- The soft part of a robot's end stop: it catches an arm that overruns its working range.
- Bonded to a steel backing plate of 70 × 60 mm.
- Two M6 screws hold that plate. Their heads, 10 across and 6 high, stand on its face, 44 apart along its length, and must be reached with a key while the pad is in place.
- The arm should touch first at 25 mm above the plate.
- Worst steady push 46 kN; blows are rare.
- Oil mist and dust. 2,800 a year.

Nitrile rubber stands the oil. I take a hard grade, 90 Shore A, because the push is large for the space. The pad covers the whole plate, 70 × 60 mm, and is 25 mm thick, as the point of first touch demands.

Two 18 mm holes pass over the screw heads. They leave 4 mm round each head for the rubber to bulge into, and a key reaches straight in. The heads lie 19 mm below the surface, so the arm meets rubber long before steel.

After the holes about 3,660 mm² remains, so 46 kN means at least 12.6 MPa. That is a hard squeeze for rubber, acceptable for a rare stop but not for daily use. How far the pad gives, and how often it survives, has to be tested.

It is cut from sheet by water jet, which needs no mould. A laser would char nitrile rubber 25 mm thick and give off toxic fumes. The corners have a 6 mm radius.

The model, in build123d:

```python
"""Damper pad."""

import math
from collections import namedtuple
from build123d import *

def polar(radius, angle):
    return radius * math.cos(math.radians(angle)), radius * math.sin(math.radians(angle))


ORIGIN = (0, 0)
DRAFT = 1.5
LEAD_IN = 0.8
PITCH = {3: 0.5, 4: 0.7, 5: 0.8, 6: 1, 8: 1.25, 10: 1.5, 12: 1.75, 16: 2, 20: 2.5, 24: 3}
TAP_DRILL = {3: 2.5, 4: 3.3, 5: 4.2, 6: 5, 8: 6.8, 10: 8.5, 12: 10.2, 16: 14, 20: 17.5, 24: 21}
WAYS = {"+X": (1, 0, 0), "-X": (-1, 0, 0), "+Y": (0, 1, 0), "-Y": (0, -1, 0), "+Z": (0, 0, 1), "-Z": (0, 0, -1)}
COUNTERSINK = 22.8
O_RING_LEAD_ANGLE = 30
DAMPER_SIZE = (70, 60)
DAMPER_T = 25
DAMPER_HOLE = 18
DAMPER_HOLES = [(-22, 0), (22, 0)]
RIGHT_CHEEK = -120
LEFT_CHEEK = 180
Stop = namedtuple("Stop", "seat angle dampers lug")
STOPS = {"axis 2 front": Stop((398, 580), 90, (-37, 37), (-80, 80)), "axis 2 rear": Stop((63, 850), 32, (-69,), (RIGHT_CHEEK, -32)),
         "axis 3 up": Stop((135, 551), 105, (140,), (105, LEFT_CHEEK)), "axis 3 down": Stop((290, 572), 20, (140,), (105, LEFT_CHEEK))}
WAYS |= {name: (polar(1, stop.angle)[0], 0, polar(1, stop.angle)[1]) for name, stop in STOPS.items()}


def outline(points):
    """A closed outline through (u, v) corners; a third figure rounds that corner."""
    bends = []
    for before, (u, v, *radius), after in zip([points[-1], *points], points, [*points[1:], points[0]]):
        corner = Vector(u, v)
        back, ahead = (Vector(*before[:2]) - corner).normalized(), (Vector(*after[:2]) - corner).normalized()
        if radius and radius[0]:
            half = math.acos(back.dot(ahead)) / 2
            leg, rise = radius[0] / math.tan(half), radius[0] / math.sin(half) - radius[0]
            bends.append([corner + back * leg, corner + (back + ahead).normalized() * rise, corner + ahead * leg])
        else:
            bends.append([corner])
    return joined(bends)


def wrapped(circles):
    """The outline that runs anticlockwise round (u, v, radius) circles; a negative radius is a hollow."""
    normals = [math.atan2(b[1] - a[1], b[0] - a[0]) - math.acos((a[2] - b[2]) / math.dist(a[:2], b[:2])) for a, b in zip(circles, [*circles[1:], circles[0]])]
    bends = []
    for (u, v, radius), start, end in zip(circles, [normals[-1], *normals], normals):
        turn = (end - start) % math.tau if radius > 0 else -((start - end) % math.tau)
        bends.append([Vector(u + radius * math.cos(start + turn * f), v + radius * math.sin(start + turn * f)) for f in (0, 0.5, 1)])
    return joined(bends)


def joined(bends):
    with BuildSketch() as sketch:
        with BuildLine():
            for bend, following in zip(bends, [*bends[1:], bends[0]]):
                if len(bend) == 3:
                    ThreePointArc(*bend)
                if (following[0] - bend[-1]).length > 1e-6:
                    Line(bend[-1], following[0])
        make_face()
    return sketch.sketch


def panel(u0, u1, v0, v1, radius=0):
    return outline([(u0, v0, radius), (u1, v0, radius), (u1, v1, radius), (u0, v1, radius)])


def centred(size, radius=0, centre=ORIGIN):
    return panel(centre[0] - size[0] / 2, centre[0] + size[0] / 2, centre[1] - size[1] / 2, centre[1] + size[1] / 2, radius)


def oblong(ends, width):
    return wrapped([(*end, width / 2) for end in ends])


def drafted(sketch, z0, z1, edge=0, draft=DRAFT):
    """A plan outline drawn from z0 to z1 with foundry draft, its far edge rounded."""
    with BuildPart() as part:
        extrude(sketch, abs(z1 - z0), dir=(0, 0, 1), taper=draft)
        if edge:
            fillet(part.edges().group_by(Axis.Z)[-1], edge)
    return Pos(0, 0, z0) * (part.part if z1 > z0 else part.part.mirror(Plane.XY))


def spun(points):
    """The solid of a half section given as (radius, z) corners."""
    with BuildPart() as part:
        revolve(Plane.XZ * outline(points), Axis.Z)
    return part.part


def drill_point(d):
    return d / 2 / math.tan(math.radians(59))


def pilot(cut):
    """Diameter and depth of the drill that goes before a tap or a reamer."""
    if cut.kind == "ream":
        return cut.d - 0.3 if cut.d < 13 else round(cut.d) - 0.5, cut.depth + 0.6
    return TAP_DRILL[cut.d], cut.depth + (3 if cut.kind == "tap" else 4) * PITCH[cut.d]


def thread_depth(cut):
    return cut.depth + (2 * PITCH[cut.d] if cut.kind == "tap through" else 0)


def cutter(cut):
    """What one feature takes away, with its mouth at the origin."""
    if cut.kind == "pad":
        return drafted(centred(cut.d), 0, cut.depth + 1, draft=0)
    if cut.kind == "slot":
        return drafted(oblong([(0, side * (cut.d[0] - cut.d[1]) / 2) for side in (1, -1)], cut.d[1]), 0, -cut.depth, draft=0)
    r, depth = cut.d / 2, cut.depth
    if cut.kind == "face":
        return spun([(0, 0), (r, 0), (r, depth + 1), (0, depth + 1)])
    if cut.kind == "seat":
        return spun([(0, 0), (0, -depth), (r, -depth), (r, -LEAD_IN), (r + LEAD_IN, 0)])
    if cut.kind == "lead-in":
        slope = math.tan(math.radians(O_RING_LEAD_ANGLE))
        return spun([(0, 0), (0, -depth - 1), (r - slope, -depth - 1), (r + depth * slope, 0)])
    if cut.kind == "groove":
        return spun([(cut.cored / 2, 0), (cut.cored / 2, -depth), (r, -depth), (r, 0)])
    if cut.kind == "countersunk":
        return spun([(0, 0), (0, -depth), (r, -depth), (r, r - COUNTERSINK / 2), (COUNTERSINK / 2, 0)])
    if cut.kind in ("bore", "spot", "drill"):
        return spun([(0, 0), (0, -depth - drill_point(cut.d) * (cut.kind == "drill")), (r, -depth), (r, 0)])
    (d, deep), depth = pilot(cut), thread_depth(cut)
    return spun([(0, 0), (0, -deep - drill_point(d)), (d / 2, -deep), (d / 2, -depth), (r, -depth), (r, 0)])


def facing(place, up):
    """The place with its z along up."""
    return Plane(place, x_dir=(0, 1, 0) if up in ("+X", "-X", *STOPS) else (1, 0, 0), z_dir=WAYS[up]).location


def machine(cuts):
    """Takes a table of machined features out of the part that is being built."""
    for faces in (True, False):
        tools = [facing(place, cut.up) * cutter(cut) for cut in cuts.values() if (cut.kind == "face") == faces for place in cut.places]
        if tools:
            add(tools, mode=Mode.SUBTRACT)


def pierced(blank, *holes):
    """A flat outline less (diameter, places) patterns of holes and less other sketches."""
    with BuildSketch() as sketch:
        add(blank)
        for hole in holes:
            if isinstance(hole, tuple):
                with Locations(*hole[1]):
                    Circle(hole[0] / 2, mode=Mode.SUBTRACT)
            else:
                add(hole, mode=Mode.SUBTRACT)
    return sketch.sketch


def damper_flat(hole):
    return pierced(centred(DAMPER_SIZE, 6), (hole, DAMPER_HOLES))


flat = damper_flat(DAMPER_HOLE)
thickness = DAMPER_T
cuts = None

with BuildPart() as part:
    extrude(flat, thickness, dir=(0, 0, 1))
    machine(cuts or {})

result = part.part
```
